- Role: the moving half of a hinge for the service door in a robot's curved back.
- Datum: the hinge axis, nearly upright, with an 8 mm steel pin.
- Fixed half: two ears 180 apart, between which this part turns. With the door open at 110 degrees, a flat stop 11.3 wide, its far edge 13 out, lies 7 from the axis, and this part must rest on it.
- Door: 3 mm formed ABS, painted, about 0.5 kg. Its outside curves in two directions. Near the hinge it lies about 9 mm inward of the axis, and its edge starts within 14 mm of the axis. No screw may show on it or pass through it.
- Load: a hand leaning on the open door with 30 N, 280 from the axis.
- Indoors, splashes. 200 a year.

With no screws allowed, the part must be bonded, and a good bond needs a face that follows the door's double curve. A flat metal hinge leaf would touch it at a point. Printing in PA12 gives the exact curve without a tool, and the part can be painted like the door.

The knuckle is 14 across with a bore of 8.4 for the 8 mm pin. It is 179.4 long, which leaves 0.3 at each ear. One long knuckle keeps the light door from twisting.

From the knuckle the leaf runs over the door's edge to 48 from the axis. The bonding pad starts at 14, so it is 34 wide over the full length. A hand's 30 N at 280 makes 8.4 N m. On that pad it asks about 0.24 MPa of the adhesive at the edge.

The knuckle's outer side runs on as a flat, 7 from the axis and 15 wide. This flat meets the fixed half's stop at 110 degrees, so the hinge needs no separate stay.

CAD program (build123d, mm):

```python
"""Door leaf.

The origin lies on the floor under the middle of the robot's drive axle; z is up, and the robot faces -y.
The hinge axis passes through HINGE_AT. In the sketch across it, x points away from the robot's skin and y toward the door.
"""

import math
from functools import cache
from build123d import *

WALL = 3  # formed covers
BOND, THIN_BOND = 0.2, 0.1  # glue lines
BODY_ROWS = [
    (0, -292, 345, -420, 916, 380, 2.15, 2.5, 0),
    (58, -288, 339, -410, 915, 380, 2.15, 2.5, 0),
    (115, -280, 323, -390, 913, 380, 2.2, 2.5, 0),
    (163, -261, 296, -350, 910, 375, 2.2, 2.5, 0),
    (194, -241, 262, -290, 906, 360, 2.2, 2.55, 0),
    (213, -228, 229, -240, 898, 335, 2.2, 2.55, 0),
    (221, -219, 204, -200, 848, 300, 2.1, 2.35, 0.1),
    (228, -210, 189, -170, 710, 255, 2, 2.15, 0.3),
    (244, -199, 182, -125, 535, 215, 1.95, 2.05, 0.6),
    (268, -186, 179, -65, 424, 196, 2, 2, 0.9),
    (283, -177, 176, -15, 373, 188, 2, 2, 1),
    (288, -171, 171, 15, 357, 186, 2, 2, 1),
    (288, -160, 160, 26, 346, 186, 2, 2, 1),
    (288, -148, 148, 38, 334, 186, 2, 2, 1),
    (288, -136, 136, 50, 322, 186, 2, 2, 1),
]
POD_Z = BODY_ROWS[-1][5]
POD_TOE, POD_LEAN = 0.04, 0.05  # the body's flat face round each wheel runs in toward the front and the top
BACK_LEAN = 70  # the shoulders stand this far behind the belly
HIP_Z, WAIST_Z, WAIST = 360, 590, 28  # the flanks are drawn in between hip and shoulder
HINGE_KNUCKLE = 180
HINGE_R = 7
HINGE_LEAF = 48
HINGE_BORE = 8.4
HINGE_AT, HINGE_LEAN = (146, 312, 500), 3.5  # the axis leans forward, so the open door rests past centre on its stop


def blend(rows, s):
    """The row at station s of the smooth curve that the given rows guide."""
    k = min(int(s), len(rows) - 2)
    t = s - k
    pick = lambda i: rows[i] if 0 <= i < len(rows) else [2 * a - b for a, b in (zip(rows[0], rows[1]) if i < 0 else zip(rows[-1], rows[-2]))]
    weights = ((1 - t) ** 3, 3 * t**3 - 6 * t * t + 4, -3 * t**3 + 3 * t * t + 3 * t + 1, t**3)
    return [sum(w * v for w, v in zip(weights, column)) / 6 for column in zip(*(pick(k + i) for i in (-1, 0, 1, 2)))]


def body_point(s, angle):
    """A point of the body: s is the station, negative on the right; the angle runs from the back over the top."""
    rows = [(-BODY_ROWS[1][0], *BODY_ROWS[1][1:]), *BODY_ROWS]
    x, front, rear, low, high, mid, n_front, n_rear, slant = blend(rows, abs(s) + 1)
    back, up = math.cos(math.radians(angle)), math.sin(math.radians(angle))
    n = n_front + (n_rear - n_front) * (1 + back) / 2
    r = (abs(back) ** n + abs(up) ** n) ** (-1 / n)
    y, z = (front + rear) / 2 + (rear - front) / 2 * r * back, mid + (high - mid if up > 0 else mid - low) * r * up
    y += BACK_LEAN * (max(z - HIP_Z, 0) / (BODY_ROWS[0][4] - HIP_Z)) ** 3
    x -= WAIST * (x / BODY_ROWS[7][0]) ** 2 * math.sin(math.pi / 2 * min(max((z - HIP_Z) / (WAIST_Z - HIP_Z), 0), 2)) ** 2
    return Vector(math.copysign(1, s) * (x + slant * (POD_TOE * y - POD_LEAN * (z - POD_Z))), y, z)


def normal(point, s, angle):
    return (point(s, angle + 0.5) - point(s, angle - 0.5)).cross(point(s + 0.02, angle) - point(s - 0.02, angle)).normalized()


def lofted(point, stations, proud, axis, count=48):
    """The solid through closed rings of a surface, standing proud of it by so much, with flat ends."""
    rings = []
    for s in stations:
        ring = [point(s, a) + normal(point, s, a) * proud for a in (270 + 360 * k / count for k in range(count))]
        if s in (stations[0], stations[-1]) and not (point is body_point and abs(s) > 12):
            level = sum(p.dot(axis) for p in ring) / count
            ring = [p + axis * (level - p.dot(axis)) for p in ring]
        rings.append(Wire([Edge.make_spline(ring, periodic=True, parameters=list(range(count + 1)))]))
    return Solid.make_loft(rings)


@cache
def trunk(proud=0):
    return lofted(body_point, [k / 3 for k in range(-37, 38)], proud, Axis.X.direction)


HINGE_WAY = Vector(0, 0, 1).rotate(Axis.X, HINGE_LEAN)
HINGE = Plane(HINGE_AT, x_dir=Vector(1, 2, 0).rotate(Axis.X, HINGE_LEAN), z_dir=HINGE_WAY)

with BuildPart() as leaf:
    with BuildSketch(HINGE):
        Circle(HINGE_R)
        Polygon((HINGE_R, 0), (HINGE_R, 15), (-6, HINGE_LEAF), (-30, HINGE_LEAF), (-30, 14), (-7, 14), (-HINGE_R + 1, 0), align=None)
        Circle(HINGE_BORE / 2, mode=Mode.SUBTRACT)
    extrude(amount=HINGE_KNUCKLE / 2 - 0.3, both=True)
    add(trunk(BOND + WALL + THIN_BOND), mode=Mode.SUBTRACT)

result = leaf.part
```
